Coil springs push a vehicle's wheel carrier upward, and each needs a seat on the carrier to push against. The spring is 30 mm in diameter outside and 23 mm inside, and its axis stands 24 mm from the carrier plate's flat steel face. It presses upward with 302 N at the bottom of a 30 mm stroke and with 176 N at the top. A fixed guide tube of 20 mm diameter runs up through the spring and past the seat; at the top of the stroke it ends 14 mm above the spring's end, and the seat must not leave it. Indoor use, 400 a year.

The seat is a small bracket with a modest load, so it is a flat S235 blank, laser cut and welded to the carrier plate by its straight edge. No bend or machining is needed.

The hole is 22 mm in diameter. It clears the guide tube by 1 mm all round, yet is smaller than the spring's 23 mm inside, so the end coil rests fully on the plate. The seat is 44 mm wide and reaches 22 mm beyond the spring's axis, which leaves 11 mm of steel round the hole. The two free corners are rounded to 10 mm.

The spring bends the welded edge with 302 N × 24 mm = 7.2 N m. On a section of 44 × 10 mm that is 10 MPa, so strength would allow thinner plate. The 10 mm gives the weld a deep edge, and at the top of the stroke the seat still stays 4 mm below the tube's end.

The part in OpenSCAD (millimetres):

```openscad
// Spring seat.

$fn = 96;

LUG_T = 10;
CARRIER_Y = 496;
SPRING_AT = [120, 472];
SPRING_SEAT_W = 44;
SPRING_GUIDE = [20, 4.5, 140];
CORNER_R = 10;

eps = 0.01;

module seat_profile() {
    bottom = SPRING_AT[1] - CARRIER_Y;
    corner = SPRING_SEAT_W / 2 - CORNER_R;

    hull() {
        translate([-SPRING_SEAT_W / 2, bottom])
            square([SPRING_SEAT_W, corner - bottom]);
        for (x = [-corner, corner])
            translate([x, corner])
                circle(r = CORNER_R);
    }
}

module seat() {
    difference() {
        linear_extrude(height = LUG_T)
            seat_profile();
        translate([0, 0, -eps])
            cylinder(r = SPRING_GUIDE[0] / 2 + 1, h = LUG_T + 2 * eps);
    }
}

seat();
```
